Design the band that wraps the right side of a desktop 3D printer, joins its feet and stiffens it against 24 N sideways. x is from the machine's middle, y from mid-depth; s runs up each slope from the middle of its straight, between the round corners. The side frame's outer face is x 154: a triangle of 560 sides standing on z 15, corners R50, top R55. Blocks on it present faces 8 mm inside its edge, with M4 at x 161, s ±130 (none low in front). Feet: M5 at (174, ±167) below. A clear side cover, whose face is at x 260, takes M4 at (208, ±135) below and, through a strap, x 245, s 178 on both slopes. A touchscreen, glass 77x61, M3 on 79x71, under a bezel 99 wide and 90 high, sits at x 204.5, s −138 in front. A spool arm, x 154 to 158, crosses the rear slope around s 168. It is handled and seen. 600 a year.

Width gives this piece its stiffness. Even at its waist, 36 mm wide, a 3 mm strip on edge has 3 x 36³ / 12 = 11,664 mm⁴ against the sideways push.

I cut 5052 aluminium flat by laser with all its holes, roll it at three corners to outside radii of 45, 45 and 50 mm, and polish it. Its ends meet at the middle of the base with a 1 mm gap, so no weld shows. It lies 5 mm inside the frame's edge, on the blocks.

At the corners the band is 100 mm wide, enough for feet, cover screws and strap. Each straight is scalloped at R270 to the waist, which uncovers the clear side. The front scallop stops above the screen, where the full width is needed: the 77.6 x 61.6 mm window leaves strips of 12 and 11 mm. A notch 38 mm long lets the spool arm through.

The model, in FreeCAD:

```python
"""Right band."""

import math
import FreeCAD as App
import Part
from FreeCAD import Vector

SIN60, COS60, TAN60 = math.sqrt(3) / 2, 0.5, math.sqrt(3)
CLEAR = {3: 3.4, 4: 4.5, 5: 5.5}  # clearance holes
SIDES = (1, -1)
PLATE = 4
SHEET = 3
FRAME_X = 150  # inner faces
FRAME_OUT = FRAME_X + PLATE
SIDE, BASE_Z, LOBE_R, TOP_R = 560, 15, 50, 55
BAND_INSET, BAND_X, WAIST_X = 5, 254, 190
SCALLOP_R, BLEND_R = 270, 35
BAND_FLOOR = BASE_Z + BAND_INSET + SHEET
BLOCK_SCREW = 7
BLOCK_S = 130
FOOT_X = 174
FOOT_Y = 167
STRAP_X, STRAP_S = 245, 178
SCREEN_X, SCREEN_S = 204.5, -138
BEZEL = (99, 90)
SCREEN_GLASS = (77, 61)
SCREEN_HOLES = (79, 71)
SIDE_SCREW_X = 208
SIDE_SCREW_Y = 135
X, Y, Z = Vector(1, 0, 0), Vector(0, 1, 0), Vector(0, 0, 1)


def under(x, y):
    """A place on the underside of the band, z outward."""
    return App.Placement(Vector(x, y, BASE_Z + BAND_INSET), App.Rotation(X, 180))


def grid(a, b, x=0, y=0):
    return [(x + i * a / 2, y + j * b / 2) for i in SIDES for j in SIDES]


def slope(x, s, inset, side=-1):
    """A place on the front (-1) or rear (1) slope of the frame: s up from the middle of its straight, inset from its edge, z outward."""
    run = (SIDE + (LOBE_R - TOP_R) * TAN60) / 2 + s
    out = Vector(0, side * SIN60, COS60)
    origin = Vector(x, side * (SIDE / 2 - run * COS60), BASE_Z + run * SIN60) - out * inset
    return App.Placement(origin, App.Rotation(X, -side * 60))


def outline(arcs):
    """A face bounded by arcs (centre, start, end) in turn, joined by straights."""
    edges = []
    for i, (centre, start, end) in enumerate(arcs):
        radius = (start - centre).Length
        middle = centre + ((start - centre) + (end - centre)).normalize() * radius
        edges.append(Part.Arc(start, middle, end).toShape())
        following = arcs[(i + 1) % len(arcs)][1]
        if (following - end).Length > 1e-6:
            edges.append(Part.LineSegment(end, following).toShape())
    return Part.Face(Part.Wire(edges))


def bore(places, d):
    """A through hole down from each place."""
    return [
        Part.makeCylinder(d / 2, SHEET + 2, Vector(0, 0, -SHEET - 1)).transformed(place.toMatrix())
        for place in places
    ]


def window(place, length, width):
    """A rectangular opening through the sheet, centred on a place."""
    depth = SHEET + 1
    box = Part.makeBox(length, width, 2 * depth, Vector(-length / 2, -width / 2, -depth))
    return box.transformed(place.toMatrix())


def triangle(inset):
    """The frame's outline, inset all round."""
    floor = BASE_Z + inset
    apex = BASE_Z + SIDE * SIN60 - 2 * inset
    lobe_r, top_r = LOBE_R - inset, TOP_R - inset
    lobe_y = (apex - floor) / TAN60 - lobe_r * TAN60
    front, rear = Vector(0, -SIN60, COS60), Vector(0, SIN60, COS60)
    left = Vector(FRAME_OUT, -lobe_y, floor + lobe_r)
    right = Vector(FRAME_OUT, lobe_y, floor + lobe_r)
    top = Vector(FRAME_OUT, 0, apex - 2 * top_r)
    return outline([
        (left, left + front * lobe_r, left - Z * lobe_r),
        (right, right - Z * lobe_r, right + rear * lobe_r),
        (top, top + rear * top_r, top + front * top_r),
    ])


def scallop(screen=False):
    """What is cut from one straight of a band, to leave its waist."""
    z = -(SHEET + 1)
    centre = Vector(WAIST_X + SCALLOP_R, 0, z)
    blend_x = BAND_X - BLEND_R
    blend_y = math.sqrt((SCALLOP_R + BLEND_R) ** 2 - (centre.x - blend_x) ** 2)
    blend = Vector(blend_x, blend_y, z)
    high = centre + (blend - centre) * (SCALLOP_R / (SCALLOP_R + BLEND_R))
    if screen:
        top = SCREEN_S + BEZEL[1] / 2
        r = 8
        corner = Vector(BAND_X - r, top - r, z)
        root = Vector(centre.x - math.sqrt((SCALLOP_R - r) ** 2 - (top + r) ** 2), top + r, z)
        low = centre + (root - centre) * (SCALLOP_R / (SCALLOP_R - r))
        arcs = [(corner, corner + X * r, corner + Y * r), (root, root - Y * r, low)]
    else:
        low_blend = Vector(blend_x, -blend_y, z)
        low = Vector(high.x, -high.y, z)
        arcs = [(low_blend, low_blend + X * BLEND_R, low)]
    arcs += [(centre, low, high), (blend, high, blend + X * BLEND_R)]
    return outline(arcs).extrude(Z * (2 * (SHEET + 1)))


def make_right_band():
    width = BAND_X - FRAME_OUT
    ring = triangle(BAND_INSET).extrude(X * width).cut(triangle(BAND_INSET + SHEET).extrude(X * width))
    floor = BASE_Z + BAND_INSET
    waist, waist_at_screen = scallop(), scallop(True)
    for place, cut in (
        (slope(0, 0, BAND_INSET), waist_at_screen),
        (slope(0, 0, BAND_INSET, 1), waist),
        (under(0, 0), waist),
    ):
        ring = ring.cut(cut.transformed(place.toMatrix()))

    cuts = [Part.makeBox(width + 2, 1, BAND_FLOOR - floor + 2, Vector(FRAME_OUT - 1, -0.5, floor - 1))]  # seam
    cuts.append(window(slope(FRAME_OUT, 168, BAND_INSET, 1), 2 * PLATE + 1, 38))  # the spool arm passes here
    blocks = [(1, BLOCK_S), (1, -BLOCK_S), (-1, BLOCK_S)]  # side and s of each block that carries the band
    cuts += bore([slope(FRAME_OUT + BLOCK_SCREW, s, BAND_INSET, side) for side, s in blocks], CLEAR[4])
    cuts += bore([slope(STRAP_X, STRAP_S, BAND_INSET, side) for side in SIDES], CLEAR[4])
    cuts += bore([under(FOOT_X, j * FOOT_Y) for j in SIDES], CLEAR[5])
    cuts += bore([under(SIDE_SCREW_X, j * SIDE_SCREW_Y) for j in SIDES], CLEAR[4])
    cuts += bore([slope(x, s, BAND_INSET) for x, s in grid(*SCREEN_HOLES, SCREEN_X, SCREEN_S)], CLEAR[3])
    cuts.append(window(slope(SCREEN_X, SCREEN_S, BAND_INSET), SCREEN_GLASS[0] + 0.6, SCREEN_GLASS[1] + 0.6))
    return ring.cut(cuts).removeSplitter()


result = make_right_band()
Part.show(result)
```
